Meal trays in a delivery robot slide on a pair of supports at each of three levels, 12,000 supports a year. Measured inward from the bay's wall and up from the tray's underside, the tray's 3 mm rim reaches to 3.9 mm from the wall with its lower face 17 up, and its dish starts 19 from the wall; the support is held by two M4 screws through the wall, 7 up and 129 apart, and carries half of a 15 kg laden tray, also when that is drawn out 201 mm and its middle is 104 ahead of the front screw. There a lug on the tray, 97 behind the front screw when home, 16 from the wall and with its foot 5 up, must be stopped until the tray is lifted 3.5, and the tray must not tip out; food and wet cloths touch everything.

The tray needs the same groove all along, and 12,000 pieces a year pay for a die, so this is a 6063 extrusion, sawn, drilled and anodised against wet cloths.

- A ledge 17 mm up reaches 15 mm from the wall and carries the rim.
- A lip at 24 mm holds the rim down when the tray is drawn out. The 7 mm groove leaves 4 mm above the rim, enough for the 3.5 mm lift.
- The rail is 315 mm long and ends 128 mm ahead of the front screw, past the load's middle. The web is 25.5 mm high, 6 mm thick below and 3 mm at the groove. Counted as 3 mm throughout, it sees 74 N × 104 mm / 325 mm³ = 24 MPa at the front screw.
- A reamed 4 mm hole, 6.5 mm up, takes a stop pin whose top overlaps the lug by 3.5 mm.

The holes are repeated from the other end, so one part serves both sides of the bay.

The model, in CadQuery:

```python
"""Rail. It is drilled from both ends alike, and so serves both sides.

The bay lies toward -x, and its front toward -y; y = 0 is the middle of the rail's length, 29.5 behind the front screw."""

import cadquery as cq

SIDES = (1, -1)
WALL = 3
UPRIGHT_Y = (-97, 32)
TRAY_H = 20
RAIL_Y = (-225, 90)
RAIL_WEB = 6
RAIL_SCREW_RISE = 7
TRAY_PIN = (4, 20)
TRAY_PIN_Y = -205
TRAY_PIN_RISE = 6.5
TRAY_LIFT = 3.5


def rail_bar(length):
    """Across the rail, from the bay's wall and the tray's underside: a web, the ledge that carries the rim, and a lip against tipping."""
    ledge, lip = TRAY_H - WALL, TRAY_H + TRAY_LIFT + 0.5
    points = [(0, 1), (0, lip + 2.5), (-11, lip + 2.5), (-11, lip), (-3, lip), (-3, ledge), (-15, ledge), (-15, ledge - 3), (-RAIL_WEB, ledge - 3), (-RAIL_WEB, 1)]
    radii = (0.5, 1, 1, 1, 0.4, 0.4, 1, 1, 1, 1)
    bar = cq.Workplane("XZ").polyline(points).close().extrude(length / 2, both=True)
    for (x, z), radius in zip(points, radii):
        bar = bar.edges(cq.selectors.NearestToPointSelector((x, 0, z))).fillet(radius)
    return bar


front, back = RAIL_Y
holes = [*((y, RAIL_SCREW_RISE, 4.5) for y in UPRIGHT_Y), (TRAY_PIN_Y, TRAY_PIN_RISE, TRAY_PIN[0])]

result = rail_bar(back - front)
for y, z, d in holes:
    result = result.cut(
        cq.Workplane("YZ", origin=(1, 0, 0))
        .pushPoints([(way * (y - (front + back) / 2), z) for way in SIDES])
        .circle(d / 2)
        .extrude(-(RAIL_WEB + 2))
    )
```
